An emergency stop button has to sit on the side of a handling arm's outer link, and this part carries it. The link is a box section, 100 mm high with 5 mm corner radii. Its side wall has a round window of 50 mm, through which the fitter draws in the arm's cables. Centred on the window are four M4 threads in a 56 mm square.

The part must close the window against dust and come off again for service. The button is a 16 mm panel switch with a flat 7.3 mm from its axis, which must keep it from turning. Its body reaches 20 mm behind the face that it sits on. People will hit it with the palm of the hand, and they must see at once where it is. Quantity: 20 a year.

Carrying the button and covering the window are one job for a flat plate, so a single laser-cut piece of 2 mm aluminium sheet does both. No bend is needed.

It is 70 mm square. That overlaps the 50 mm window by 10 mm all round and stays within the 90 mm of flat wall between the link's corner radii. The plate's own corners have a 6 mm radius, as hands pass close by.

The middle hole is 16.2 mm across with a flat 7.4 mm from the centre, 0.1 mm clear of the switch's own flat, so the switch goes in one way only and can't turn. Four 4.5 mm holes match the threads. When the screws come out, button and plate come away together and the window is open for the cables.

Yellow powder coating makes the place stand out. It lays 0.06 to 0.1 mm on every face, which could use up the 0.1 mm at the switch's flat and jam the switch, so the middle hole must be plugged while the plate is coated.

CAD program (CadQuery, mm):

```python
"""Stop plate. Carries the stop button, and covers the window through which the arm's lines are drawn in."""

import math

import cadquery as cq

CLEAR = {3: 3.4, 4: 4.5, 5: 5.5, 6: 6.6, 8: 9, 10: 11, 12: 13.5}
PANEL_HOLE = 16.2
PANEL_FLAT = 7.3
SHEET = 2
STOP_PLATE_W = 70
STOP_PLATE_PITCH = 56


def corners_of(width, depth):
    return [(x * width / 2, y * depth / 2) for x, y in ((1, 1), (-1, 1), (-1, -1), (1, -1))]


STOP_PLATE_SCREWS = corners_of(STOP_PLATE_PITCH, STOP_PLATE_PITCH)


def panel_hole(face):
    """For a panel switch, with the flat that keeps it from turning."""
    r = PANEL_HOLE / 2
    flat = PANEL_FLAT + 0.1
    x = math.sqrt(r**2 - flat**2)
    return face.moveTo(-x, flat).threePointArc((0, -r), (x, flat)).close().cutThruAll()


plate = (
    cq.Workplane("XY")
    .rect(STOP_PLATE_W, STOP_PLATE_W)
    .extrude(SHEET)
    .edges("|Z")
    .fillet(6)
)
plate = panel_hole(plate.faces(">Z").workplane(origin=(0, 0, SHEET)))
plate = (
    plate.faces(">Z")
    .workplane(origin=(0, 0, SHEET))
    .pushPoints(STOP_PLATE_SCREWS)
    .hole(CLEAR[4])
)

result = plate
```
